We need 10,000 guide rods a year for a linear actuator. Each runs in two 16 mm ball bushings and carries a tool plate on its front end.

Take the front end as datum. It sits 2 mm deep in a 16.1 mm pocket in the plate and is held by an M8 screw that reaches 12.3 mm into the rod. With the actuator retracted, the bushings begin 6 mm and end 69 mm behind the datum. The rod then moves 50 mm forward and must still pass right through both. It is pushed into them from the front, rear end first. Retracted, the actuator may be 135 mm long from the plate's front face, which lies 10 mm ahead of the datum, so the rod may be 125 mm long.

Bending reaches 16 N m at the front bushing and 55 N m where the rod meets the plate. During tightening the rod has to be held against 20 N m, without marking the running surface.

Balls need a hard, true surface, and ready ground shafting has one: induction hardened, chromed, 16 mm h6. Only cutting to length and work on the two ends remain. Thread and socket lie in the soft core.

At full stroke the rear bushing ends 119 mm behind the front end. A length of 125 mm leaves 6 mm past it. Bending is worst at the plate, where the 8 mm thread leaves a section modulus of 377 mm³: 55,000 / 377 = 146 MPa, low for this steel.

The front end has an M8 thread 16 mm deep, which takes the screw's 12.3 mm with room to spare. To hold the rod without gripping its surface, the rear end has a six-lobe socket of size 45, 3.5 mm deep. The rear edge has a 1 mm chamfer, because it enters the bushings first; the front edge has 0.5 mm.

The part in FreeCAD (millimetres):

```python
"""Guide rod."""

import math
import FreeCAD as App
import Part
from FreeCAD import Vector

LENGTH = 135  # retracted, from the tool face to the ends of the guide rods
LEAD_IN = 0.5
MOUTH = 0.2  # chamfer at the mouth of the M8 thread
M8 = 8
M8_CORE = 6.8
DRILL_POINT = 140
YOKE_T = 12
GUIDE_POCKET = 2
LOBE_D, LOBE_ROOT_D, LOBE_R = 7.93, 5.64, 0.75
GUIDE_D = 16  # h6 shafting
ROD_TAP, ROD_DRILL = 16, 20  # M8 in the front end of each rod
HOLD, HOLD_DRILL_D, HOLD_DRILL = 3.5, 5.5, 4  # a socket for the screws' key in the guide rod's rear end holds it against turning
GUIDE_L = LENGTH - YOKE_T + GUIDE_POCKET
ORIGIN, X, Z = Vector(0, 0, 0), Vector(1, 0, 0), Vector(0, 0, 1)


def point_length(d):
    """How far a drill's point runs ahead of its full diameter."""
    return d / 2 / math.tan(math.radians(DRILL_POINT / 2))


def rim(part, d, z):
    """The circular edge of diameter d at height z."""
    return [e for e in part.Edges if isinstance(e.Curve, Part.Circle)
            and abs(2 * e.Curve.Radius - d) < 1e-3 and abs(e.Curve.Center.z - z) < 1e-3]


def hole_tool(*steps, pointed=False):
    """A stepped hole down from z = 0. Each step: diameter, depth from the face, chamfer at its mouth."""
    outline, top = [(0, 0)], 0
    for d, depth, mouth in steps:
        outline += [(d / 2 + mouth, -top), (d / 2, -top - mouth)] if mouth else [(d / 2, -top)]
        outline.append((d / 2, -depth))
        top = depth
    outline.append((0, -top - pointed * point_length(steps[-1][0])))
    outline.append(outline[0])
    profile = Part.Face(Part.makePolygon([Vector(x, 0, z) for x, z in outline]))
    return profile.revolve(ORIGIN, Z, 360)


def rod_thread():
    """The M8 hole in the front end of a rod."""
    return hole_tool((M8, ROD_TAP, MOUTH), (M8_CORE, ROD_DRILL, 0), pointed=True)


def flute_radius():
    """Of the arcs between the lobes of the size 45 socket."""
    half, centre, root = math.radians(30), LOBE_D / 2 - LOBE_R, LOBE_ROOT_D / 2
    return (root ** 2 + centre ** 2 - 2 * root * centre * math.cos(half) - LOBE_R ** 2) / (2 * (LOBE_R - root + centre * math.cos(half)))


def turned(p, angle):
    """Point p turned about the z axis."""
    return App.Rotation(Z, angle).multVec(p)


def six_lobes():
    """The outline of that socket, with one lobe pointing along y."""
    root = LOBE_ROOT_D / 2
    lobe, flute = Vector(0, LOBE_D / 2 - LOBE_R, 0), turned(Vector(0, root + flute_radius(), 0), 30)
    left = lobe + (flute - lobe).normalize() * LOBE_R
    right = Vector(-left.x, left.y, 0)
    edges = []
    for turn in range(0, 360, 60):
        edges.append(Part.Arc(*[turned(p, turn) for p in (right, Vector(0, LOBE_D / 2, 0), left)]).toShape())
        edges.append(Part.Arc(turned(left, turn), turned(Vector(0, root, 0), turn + 30), turned(right, turn + 60)).toShape())
    return Part.Face(Part.Wire(edges))


rod = Part.makeCylinder(GUIDE_D / 2, GUIDE_L)
rod = rod.makeChamfer(LEAD_IN, rim(rod, GUIDE_D, 0))
rod = rod.makeChamfer(2 * LEAD_IN, rim(rod, GUIDE_D, GUIDE_L))
rod = rod.cut(rod_thread().rotated(ORIGIN, X, 180))

# turned so that the seam of the countersink falls within a lobe
hold = hole_tool((HOLD_DRILL_D, HOLD_DRILL, LEAD_IN), pointed=True).rotated(ORIGIN, Z, 90)
rod = rod.cut(hold.translated(Vector(0, 0, GUIDE_L)))
socket = six_lobes().extrude(Vector(0, 0, HOLD))
rod = rod.cut(socket.translated(Vector(0, 0, GUIDE_L - HOLD)))

result = rod
Part.show(result)
```
